Four identical uprights hold the tank deck of a mobile robot above its base plate. The plate's top and the deck's underside are 225 mm apart; the plate is 4 mm thick, the deck 3 mm, and each has a 6.6 mm hole on every upright's axis.

About 26 kg rests on the deck when the tank is full. Van transport brings knocks of three times gravity, also sideways, so allow 190 N on each upright in either direction. The front two also hold a plastic cover: its screw boss, 9 mm across, butts against the upright from the front, 129 mm above the plate. A 4.2 × 32 mm screw comes through from behind and must bite about 16 mm into that boss. The bay is dry. At four a robot, that makes 8,000 a year.

I saw these from 16 mm square 6061 bar. The square section gives the cover's boss a flat face to butt against, and the screw head another behind. It also sets the screw's grip: 32 mm less 16 mm leaves the 16 mm of bite. A 5 mm cross hole, 129 mm up, lets the screw pass freely. All four get the hole, so there is only one part to stock.

Each end has an M6 thread 18 mm deep, enough for a 16 mm screw through plate or deck.

Sideways, 190 N bends a column held at both ends by 190 × 225/2 = 21 N m, or about 32 MPa at the ends. The cross hole lies 16.5 mm from mid-length, where that bending almost vanishes, so it costs no useful strength.

CAD program (CadQuery, mm):

```python
"""Column."""

import cadquery as cq

SLOT_Z = 229
CASTOR_H = 96
PLATE_Z = CASTOR_H
PLATE_T = 4
PLATE_TOP = PLATE_Z + PLATE_T
DECK_Z = 325
COLUMN = 16
COLUMN_HOLE = 5
POST_THREAD = 18
POST_DRILL = 21


def spun(*corners):
    """An outline of (radius, z) revolved about z."""
    return cq.Workplane("XZ").polyline(corners).close().revolve(360, (0, 0, 0), (0, 1, 0))


def post_holes(length):
    """An M6 thread in each end."""
    hole = spun((0, -1), (3, -1), (3, POST_THREAD), (2.5, POST_THREAD), (2.5, POST_DRILL), (0, POST_DRILL + 1.5))
    return [hole, hole.rotate((0, 0, 0), (1, 0, 0), 180).translate((0, 0, length))]


column = cq.Workplane("XY").box(COLUMN, COLUMN, DECK_Z - PLATE_TOP, centered=(True, True, False))
for hole in post_holes(DECK_Z - PLATE_TOP):
    column = column.cut(hole)
column = column.cut(
    cq.Workplane("XZ", origin=(0, 0, SLOT_Z - PLATE_TOP))
    .circle(COLUMN_HOLE / 2)
    .extrude(COLUMN, both=True)
)

result = column
```
